- Magnetises one pole of a two-phase stepper; four in series make a phase.
- Measured from the motor's axis and the stack's middle, with the pole on +x.
- It surrounds an insulated pole 7.76 mm wide and 31 mm long. Beyond the stack's ends, insulator walls leave its turns the space from 18.75 to 24.05 mm from the axis. A post 3 mm wide under the start pin reaches out to 19.9 mm.
- The next poles stand at 45°. Between finished coils a winding needle, 1.6 mm thick, must pass with 0.3 mm on each side.
- Start pin at (18.87, 0), finish pin at (23.74, 9.83), both 0.8 mm across; wire reaches them 19 mm behind the stack's middle.
- 2.8 A, at least 65 ampere-turns, and no more than 0.65 ohm a phase when cold.
- Wound on the stator, 160,000 a year.

Resistance wants thick wire and the needle wants an open lane; 0.6 mm enamelled copper satisfies both.

The coil has 26 turns in five layers: six in the first and five in each of the others. At 2.8 A that gives 73 ampere-turns. A mean turn is about 89 mm long, so a coil takes 2.3 m of wire. Its resistance is 0.0175 × 2.3 / 0.283 = 0.14 ohm, or 0.57 ohm for four in series.

Wires lie at a pitch of 0.64 mm over the enamel. Between this coil and its neighbour 2.6 mm stays open, and the needle needs 2.2 mm.

The needle winds the wire in place, in one unbroken path. The long runs beside the pole stay level. The wire steps to the next row where it crosses the pole's front end, and moves out a layer in the last turn of each. Two turns round each pin hold the ends for soldering, so no loose leads need sorting.

The model, in build123d:

```python
"""Coil."""

import math
from build123d import *

STACK_Z0 = 11
STACK_Z1 = 40
POLES = 8
POLE_W = 6
LINER_PLAY = 0.03
LINER_T = 0.85
CAP_T = 1
FENCE_H = 4.2
WIRE_D = 0.6
WIRE_PITCH = 0.64  # over the enamel
WIRE_BEND = 0.9
COIL_LAYERS = 5
COIL_LEVELS = 6
COIL_X = 19.57  # from the axis to the lowest wire
COIL_HALF_W = POLE_W / 2 + LINER_PLAY + LINER_T + WIRE_PITCH / 2
COIL_HALF_L = (STACK_Z1 - STACK_Z0) / 2 + CAP_T + WIRE_PITCH / 2
PIN_D = 0.8
WRAP_R, WRAP_TURNS = (PIN_D + WIRE_D) / 2, 2
START_PIN_AT, FINISH_PIN_AT = COIL_X - WRAP_R, 25.7  # from the axis
HALF_POLE = 180 / POLES


def turned(point, angle):
    """A point of the plane, turned about the axis."""
    c, s = math.cos(math.radians(angle)), math.sin(math.radians(angle))
    return (point[0] * c - point[1] * s, point[0] * s + point[1] * c)


START_PIN, FINISH_PIN = (START_PIN_AT, 0), turned((FINISH_PIN_AT, 0), HALF_POLE)


def coil_straights():
    """The ends of each straight run of the wire round the pole on +x, from the stack's middle. It comes from its start pin,
    steps a level where it crosses the pole's front end and a layer in the last turn of each, and goes to its finish pin.
    The runs are level; the wire climbs in the bends between them."""
    top = (STACK_Z1 - STACK_Z0) / 2 + FENCE_H + WIRE_PITCH / 2
    x, corners = COIL_X, [(0, top), (-COIL_HALF_W, top), (-COIL_HALF_W, -COIL_HALF_L)]
    heights = [x, x]
    for layer in range(COIL_LAYERS):
        levels = range(COIL_LEVELS - 1, 0, -1) if layer % 2 else range(2 if layer else 1, COIL_LEVELS + 1)
        w, l = COIL_HALF_W + layer * WIRE_PITCH, COIL_HALF_L + layer * WIRE_PITCH
        for step in levels:
            x, out = COIL_X + step * WIRE_PITCH, WIRE_PITCH * (step == levels[-1])
            corners += [(w, -l), (w, l), (-w - out, l), (-w - out, -l - out)]
            heights += [(heights[-1] + x) / 2, x, x, x]
    corners[-3:], heights[-2:] = [(w, top), (FINISH_PIN[1], top)], [FINISH_PIN[0] - WRAP_R]
    runs = []
    for x, a, b in zip(heights, corners, corners[1:]):
        start, end = Vector(x, *a), Vector(x, *b)
        bend = (end - start).normalized() * WIRE_BEND
        runs.append((start if a is corners[0] else start + bend, end if b is corners[-1] else end - bend))
    return runs


def wrap(pin, foot, sense):
    """Points on the turns that climb a pin from the end of a run, anticlockwise for sense 1."""
    arm = (foot.X - pin[0], foot.Y - pin[1])
    return [Vector(*pin, foot.Z) + Vector(*turned(arm, sense * a), WIRE_PITCH * a / 360) for a in range(0, 360 * WRAP_TURNS + 1, 30)]


runs, handle = coil_straights(), 0.55 * WIRE_BEND
start, finish = wrap(START_PIN, runs[0][0], 1)[::-1], wrap(FINISH_PIN, runs[-1][1], -1)
with BuildPart() as coil:
    with BuildLine():
        Spline(*start, tangents=[(0, -1, 0)] * 2, tangent_scalars=(1, 1))
        Line(*runs[0])
        for (a, b), (c, d) in zip(runs, runs[1:]):
            if abs(c.X - b.X) < 0.001:
                TangentArc(b, c, tangent=b - a)
            else:
                Bezier(b, b + (b - a).normalized() * handle, c - (d - c).normalized() * handle, c)
            Line(c, d)
        Spline(*finish, tangents=[(0, 1, 0)] * 2, tangent_scalars=(1, 1))
    with BuildSketch(Plane(start[0], z_dir=(0, -1, 0))):
        Circle(WIRE_D / 2)
    sweep()

result = coil.part
```
